Six sheets at the cable end of a motor's stator core must make room for three position sensors. Each sensor is 4.1 wide, 1.5 thick and 3 mm deep along the core. They sit at radius 50.1, at the top and 40° to either side.

The core has 27 teeth, with a slot at the top. Magnets turn round it with their faces at radius 51.5, and the gap should be 0.5. Each tooth gathers up to 6.5 µWb per millimetre of core depth. It takes 14 turns of wire, 1.16 over the enamel, in one layer on a 0.25 liner. The wire is led in through the slot's mouth.

Inside, the sheet fits a 54.94 seat with a keyway at the bottom, 4.1 wide and with its floor at radius 26.1. The next sheet has nine pits, 2 mm across and 0.25 deep, at radius 30.2. They are 40° apart, the first 6.67° from the top. Volume: 300,000 sheets a year.

At this number the sheet is stamped, from 0.5 mm M400-50A strip, so six sheets make up the sensors' 3 mm.

The outside is 102 mm for the 0.5 gap. Teeth are 4.5 wide and parallel, which puts them at 6.5 / 4.5 = 1.4 T, below saturation. Parallel teeth also let one layer of wire lie straight. The slots are 17.6 deep, enough for 14 turns, and their mouths are 2 mm, which passes the 1.16 wire.

At the three sensor places the mouth opens to 4.4, so a sensor drops in with 0.15 a side. Only the tooth tips lose metal there; the winding space stays as it is.

Nine half-sheared pegs of 2.02 mm press into the 2 mm pits and hold the pack together as it leaves the die. They sit at the roots of teeth. A tab 4 wide and 1.2 high enters the keyway and takes the torque.

The part in CadQuery (millimetres):

```python
"""Notched lamination."""

import math
import cadquery as cq

TEETH = 27
TOOTH_PITCH = 360 / TEETH
STATOR_D = 102
STATOR_BORE_D = 55
SHEET_T = 0.5
INTERLOCKS, INTERLOCK_R = 9, 30.2  # at the root of every third tooth, each sheet's peg is pressed into the next one's pit
INTERLOCK_D, INTERLOCK_H, INTERLOCK_GRIP = 2, 0.25, 0.02
TOOTH_W = 4.5
SLOT_FLOOR_R = 31.7
TIP_UNDER = 49.4  # along a tooth, to the underside of its tip
SLOT_MOUTH = 2
SLOT_CORNER_R = 0.5
TAB_W, TAB_H = 4, 1.2  # keys the core to the carrier
HALL_ANGLES = (-3 * TOOTH_PITCH, 0, 3 * TOOTH_PITCH)  # from the top: 120 electrical degrees apart
HALL_W = 4.1
HALL_NOTCH_W = HALL_W + 0.3


def slot_corners(mouth=SLOT_MOUTH):
    """A winding slot about +X, from one side of its mouth round to the other."""
    half = math.radians(TOOTH_PITCH / 2)
    sin, cos, tan = math.sin(half), math.cos(half), math.tan(half)
    floor = (SLOT_FLOOR_R, SLOT_FLOOR_R * tan - TOOTH_W / 2 / cos)
    under = (TIP_UNDER * cos + TOOTH_W / 2 * sin, TIP_UNDER * sin - TOOTH_W / 2 * cos)
    throat = (under[0] + (under[1] - mouth / 2) * tan, mouth / 2)
    side = [(STATOR_D / 2 + 0.5, mouth / 2), throat, under, floor]
    return side + [(x, -y) for x, y in side[::-1]]


def slot_cutter(mouth=SLOT_MOUTH):
    return (
        cq.Workplane("XY")
        .polyline(slot_corners(mouth))
        .close()
        .extrude(SHEET_T)
        .edges("|Z")
        .edges("<X")
        .fillet(SLOT_CORNER_R)
    )


def interlocks(diameter, height, z=0):
    return (
        cq.Workplane("XY", origin=(0, 0, z))
        .polarArray(INTERLOCK_R, 90 + TOOTH_PITCH / 2, 360, INTERLOCKS)
        .circle(diameter / 2)
        .extrude(height)
    )


notched = True
pierced = False

slot, notch = slot_cutter(), slot_cutter(HALL_NOTCH_W)
tab = cq.Workplane("XY").center(0, -STATOR_BORE_D / 2).rect(TAB_W, 2 * TAB_H).extrude(SHEET_T)
sheet = (
    cq.Workplane("XY")
    .circle(STATOR_D / 2)
    .circle(STATOR_BORE_D / 2)
    .extrude(SHEET_T)
    .union(tab)
)
for k in range(TEETH):
    sheet = sheet.cut(slot.rotate((0, 0, 0), (0, 0, 1), 90 + k * TOOTH_PITCH))
for angle in HALL_ANGLES if notched else ():
    sheet = sheet.cut(notch.rotate((0, 0, 0), (0, 0, 1), 90 + angle))

sheet = sheet.cut(interlocks(INTERLOCK_D, SHEET_T if pierced else INTERLOCK_H))
if not pierced:
    sheet = sheet.union(interlocks(INTERLOCK_D + INTERLOCK_GRIP, INTERLOCK_H, SHEET_T))

result = sheet
```
